The forearm of a robot hangs on this part, which also clamps the inner ring of a roller bearing, bore 120, with a face free up to 127 across. Counting forward from that face, the hub inside the ring ends at −0.1 and has a 58 bore down to −4, and twelve M5 screws on a 72 circle go through it into the reducer; a fixed ring with a 143 bore surrounds the place up to 6, and from 6.5 onward the forearm's end ring slips on with a 142 bore, bottoms at 12 and brings twelve M5 screws on a 132 circle. Cables run through the middle in a 34 liner. The joint sees 830 N m of tilt and 137 of twist, shop air comes in through the gap between the two rings, and we need 300 a year.

Two screw circles and two pilots have to agree, so I turn the part from C45 bar and cut both pilots in one chucking: a 58 spigot for the hub, and the 141.92 rim for the forearm.

On the bearing side, a land 127 across stands 1 mm proud. It touches the inner ring alone, and because the hub ends 0.1 short, the inner screws clamp the ring before anything else meets. The rim turns inside the fixed ring with half a millimetre to spare. Shop air reaches it there and the steel is bare, so the rim is greased before the forearm goes on.

Tilt loads the inner screws most: 2 x 830 / (12 x 0.036) = 3.8 kN each, against some 12 kN of preload. Their heads are sunk 7 deep, so that the forearm's ring can seat over them.

The outer circle is tapped right through 11 mm of steel, which lets the forearm be unscrewed from outside while the bearing stays clamped. The 35 bore clears the liner.

CAD program (build123d, mm):

```python
"""J4 flange. x runs forward along the joint's axis; the bearing's face, from which the brief counts, lies at x = 175 (NOSE)."""

import math
from typing import NamedTuple
from build123d import *

PITCH = {3: 0.5, 4: 0.7, 5: 0.8, 6: 1, 8: 1.25, 10: 1.5, 12: 1.75, 16: 2}  # metric coarse
CLEAR = {3: 3.4, 4: 4.5, 5: 5.5, 6: 6.6, 8: 9, 10: 11, 12: 13.5}  # clearance holes
SINK = {3: 6, 4: 8, 5: 10, 6: 11, 8: 14.5, 10: 17.5, 12: 20}  # counterbores
LEAD = 0.5  # lead-in chamfer of bores, spigots and shaft ends
RAMP = 30  # slope of the edges that slide over an O-ring, degrees
CENTRE = [(0, 0)]


def polar(radius, angle, about=(0, 0)):
    return about[0] + radius * math.cos(math.radians(angle)), about[1] + radius * math.sin(math.radians(angle))


def ring(d, count, start=0, about=(0, 0)):
    return [polar(d / 2, start + 360 * k / count, about) for k in range(count)]


def point(axis, level, spot=(0, 0)):
    return Vector(*{"X": (level, *spot), "Y": (spot[0], level, spot[1]), "Z": (*spot, level)}[axis[-1]])


def place(way, level, spot=(0, 0), turn=0):
    """A place whose z points along way, such as "-Y"."""
    plane = Plane(point(way, level, spot), x_dir=(0, 1, 0) if way[1] == "X" else (1, 0, 0), z_dir=point(way, int(way[0] + "1")))
    return plane.location * Rot(0, 0, turn)


class Holes(NamedTuple):
    """Round cuts from level start to level end. Kinds: drill, tap, ream (each blind or through), sink, bore, seat (a bore that fits), track (a ring-shaped face) and ramp (a flat cone on a hole's edge)."""
    name: str
    kind: str
    d: float
    axis: str
    start: float
    end: float
    at: list = CENTRE
    through: bool = False
    cored: float = 0  # what is open already, or what stands inside a track
    fine: float = 0  # pitch of a fine thread

    @property
    def way(self):
        return "-+"[self.start > self.end] + self.axis

    @property
    def pitch(self):
        return self.fine or PITCH[self.d]


class Flat(NamedTuple):
    """A rectangle (u0, v0, u1, v1) milled from level start down to level end: an open face, or a pocket with corners of radius r."""
    name: str
    axis: str
    start: float
    end: float
    span: tuple
    r: float = 0
    way = Holes.way


class Pocket(NamedTuple):
    """An outline milled from level start down to level end."""
    name: str
    axis: str
    start: float
    end: float
    outline: list
    through: bool = False


class Ramp(NamedTuple):
    """A lead-in from level start down to level end, on an edge that lies along y at x = edge and looks toward -x."""
    name: str
    start: float
    end: float
    edge: float
    sides: tuple
    axis = "Z"

    @property
    def foot(self):
        return self.edge + abs(self.end - self.start) / math.tan(math.radians(RAMP))


class Screws(NamedTuple):
    """Socket cap screws of grade 12.9, set with thread locker, at half torque where they bear on aluminium. Their heads, or their washers, bear at level and look along way."""
    name: str
    d: int
    length: int
    way: str
    level: float
    at: list
    washer: tuple = ()

    @property
    def sign(self):
        return int(self.way[0] + "1")

    @property
    def places(self):
        return [place(self.way, self.level, spot) for spot in self.at]

    @property
    def washers(self):
        return [(self.name + " washer", *range(1, len(self.at) + 1))] if self.washer else []

    def clear(self, end, start=None):
        return Holes(self.name + " holes", "drill", CLEAR[self.d], self.way[1], self.level if start is None else start, end, self.at, True)

    def sunk(self, start):
        return Holes(self.name + " counterbores", "sink", SINK[self.d], self.way[1], start, self.level, self.at)

    def tapped(self, start, through=None):
        end = self.level - self.sign * (self.length + math.ceil(1.5 * PITCH[self.d])) if through is None else through
        return Holes(self.name + " threads", "tap", self.d, self.way[1], start, end, self.at, through is not None)


class Round(NamedTuple):
    """A turned shape: its outside and its bore as (diameter, level), both from the low end to the high end."""
    outside: list
    inside: list = []


def steps(start, *rest):
    """(diameter, level) corners of cylinders in a row: the first level, then each diameter with the level where it ends."""
    levels = [start, *(z for _, z in rest)]
    return [corner for (d, z), before in zip(rest, levels) for corner in ((d, before), (d, z))]


def eased(shape):
    """The half section of a turned shape as (radius, level), its square outer corners chamfered."""
    (_, low), (_, high) = shape.outside[0], shape.outside[-1]
    corners = [Vector(d / 2, z) for d, z in shape.outside + (shape.inside or [(0, low), (0, high)])[::-1]]
    section = []
    for before, here, after in zip(corners[-1:] + corners, corners, corners[1:] + corners[:1]):
        come, go = here - before, after - here
        size = min(LEAD, 0.4 * come.length, 0.4 * go.length)
        square = here.X > 0 and come.normalized().cross(go.normalized()).Z > 0.99
        section += [here - come.normalized() * size, here + go.normalized() * size] if square else [here]
    return [(p.X, p.Y) for p in section]


def corners(*points):
    """Circles for an outline through corners (u, v, radius), anticlockwise."""
    circles = []
    for before, here, after in zip(points[-1:] + points, points, points[1:] + points[:1]):
        come, go = (Vector(*here[:2]) - Vector(*before[:2])).normalized(), (Vector(*after[:2]) - Vector(*here[:2])).normalized()
        radius = math.copysign(here[2], come.cross(go).Z) if len(here) > 2 else 0
        centre = Vector(*here[:2]) + Vector(-come.Y - go.Y, come.X + go.X) * (radius / (1 + come.dot(go)))
        circles.append((centre.X, centre.Y, radius))
    return circles


def oblong(u0, v0, u1, v1, r=0):
    """Circles for a rectangle with round corners; a slot has two."""
    return list(dict.fromkeys((round(u, 6), round(v, 6), r) for u, v in ((u1 - r, v0 + r), (u1 - r, v1 - r), (u0 + r, v1 - r), (u0 + r, v0 + r))))


def band(circles, inset=0):
    """A band drawn anticlockwise round circles (u, v, radius; negative in a hollow): for each, (start, middle, end) of its arc."""
    circles = [(u, v, r - inset) for u, v, r in circles]
    normals = [math.degrees(math.atan2(b[1] - a[1], b[0] - a[0]) - math.acos(round((a[2] - b[2]) / math.dist(a[:2], b[:2]), 13))) for a, b in zip(circles, circles[1:] + circles[:1])]
    arcs = []
    for (u, v, r), first, last in zip(circles, normals[-1:] + normals, normals):
        turn = (last - first) % 360 - 360 * (r < 0)
        arcs.append([polar(r, first + turn * share, (u, v)) for share in (0, 0.5, 1)])
    return arcs


def outline(circles, axis="Z", level=0, inset=0):
    """The face inside such a band, or inside one circle, square to the axis."""
    if len(circles) == 1:
        return Face(Wire.make_circle(circles[0][2] - inset, Plane(place("+" + axis, level, circles[0][:2], 45))))
    arcs, edges = [[point(axis, level, p) for p in arc] for arc in band(circles, inset)], []
    for arc, following in zip(arcs, arcs[1:] + arcs[:1]):
        if (arc[0] - arc[2]).length > 1e-6:
            edges.append(Edge.make_three_point_arc(*arc))
        if (arc[2] - following[0]).length > 1e-6:
            edges.append(Edge.make_line(arc[2], following[0]))
    return Face(Wire(edges))


def slab(circles, axis, start, end, draft=0, inset=0, mode=Mode.ADD):
    """Extrudes an outline from level start to level end, narrowing by its draft."""
    face, way = outline(circles, axis, start, inset), point(axis, math.copysign(1, end - start))
    extrude(face if face.normal_at().dot(way) > 0 else -face, abs(end - start), taper=draft, mode=mode)


def spin(circles, axis="Z", at=(0, 0), mode=Mode.ADD):
    """Revolves an outline of (radius, level) about an axis through the spot."""
    revolve(place("+" + axis, 0, at, 45) * outline(circles, "Y"), Axis(point(axis, 0, at), point(axis, 1)), mode=mode)


def turned(shape, axis="Z", at=(0, 0), mode=Mode.ADD):
    spin(corners(*eased(shape)), axis, at, mode)


def post(d, axis, start, end, at=CENTRE, draft=0, mode=Mode.ADD):
    """Cylinders at the spots from level start to level end; with draft they narrow toward the end."""
    height, low = abs(end - start), (Align.CENTER, Align.CENTER, Align.MIN)
    with Locations(*[place("-+"[end > start] + axis, start, spot, 45) for spot in at]):
        if draft:
            Cone(d / 2, d / 2 - height * math.tan(math.radians(draft)), height, align=low, mode=mode)
        else:
            Cylinder(d / 2, height, align=low, mode=mode)


def machine(cuts):
    """Takes the listed faces, pockets and holes out of the piece that is being built."""
    for cut in cuts:
        down = math.copysign(1, cut.end - cut.start)
        if isinstance(cut, Flat):
            slab(oblong(*cut.span, cut.r), cut.axis, cut.start, cut.end, mode=Mode.SUBTRACT)
            continue
        if isinstance(cut, Pocket):
            slab(cut.outline, cut.axis, cut.start, cut.end, mode=Mode.SUBTRACT)
            continue
        if isinstance(cut, Ramp):
            slab(corners((cut.edge, cut.start), (cut.foot, cut.start), (cut.edge, cut.end)), "Y", *cut.sides, mode=Mode.SUBTRACT)
            continue
        if cut.kind == "track":
            spin(oblong(cut.cored / 2, min(cut.start, cut.end), cut.d / 2, max(cut.start, cut.end)), cut.axis, cut.at[0], Mode.SUBTRACT)
            continue
        post(cut.d, cut.axis, cut.start, cut.end, cut.at, (90 - RAMP) * (cut.kind == "ramp"), Mode.SUBTRACT)
        if cut.kind == "tap" and not cut.through:  # the tapping drill goes three pitches further
            post(cut.d - cut.pitch, cut.axis, cut.end, cut.end + down * 3 * cut.pitch, cut.at, mode=Mode.SUBTRACT)
        if cut.kind == "ream" and not cut.through:  # the drill before a reamer goes 1 further
            post(cut.d - 0.2, cut.axis, cut.end, cut.end + down, cut.at, mode=Mode.SUBTRACT)
        if cut.kind == "seat":
            post(cut.d + 2 * LEAD, cut.axis, cut.start, cut.start + down * LEAD, cut.at, 45, Mode.SUBTRACT)


class Wave(NamedTuple):
    """A hollow strain wave unit. The flange seats on z = 0; the output looks up at out, the input down at -tail."""
    name: str
    ratio: int
    flange: int
    thick: int
    pcd: int
    screw: int
    body: int
    depth: float
    face: int
    out: int
    bolts: list
    bolt: int
    bore: int
    input: int
    input_pcd: float
    input_screw: int
    tail: float
    grams: tuple  # housing, output, input


J4_WAVE = Wave("strain wave reducer, hollow unit SHG 32, 50 to 1, 99 N m", 50, 147, 11, 132, 5, 115, 32.5, 97, 25, ring(72, 12), 5, 36, 54, 45, 4, 39.5, (2200, 1400, 900))  # its bearing takes 580 N m of tilt
J4_SHOULDERS = (127, 141.5)
NOSE = 175
NOSE_END = 203
HUB_D = 142
HUB_FRONT = NOSE + 12
HUB_PILOT = 58
LINER_D = 34
HUB_OUT = Screws("J4 output screw", J4_WAVE.bolt, 30, "+X", NOSE + 5, J4_WAVE.bolts)
HUB_SCREWS = Screws("J4 hub screw", 5, 16, "+X", NOSE_END - 9, ring(132, 12, 15))  # the forearm comes off by these, from outside; caps hide them
J4_FLANGE = Round(steps(NOSE - 3, (HUB_PILOT - 0.03, NOSE), (J4_SHOULDERS[0], NOSE + 1), (HUB_D - 0.08, HUB_FRONT)), steps(NOSE - 3, (LINER_D + 1, HUB_FRONT)))
J4_FLANGE_CUTS = [HUB_OUT.sunk(HUB_FRONT), HUB_OUT.clear(NOSE), HUB_SCREWS.tapped(HUB_FRONT, NOSE)]
shape = J4_FLANGE
axis = "X"
cuts = J4_FLANGE_CUTS

with BuildPart() as piece:
    turned(shape, axis)
    machine(cuts)

result = piece.part
```
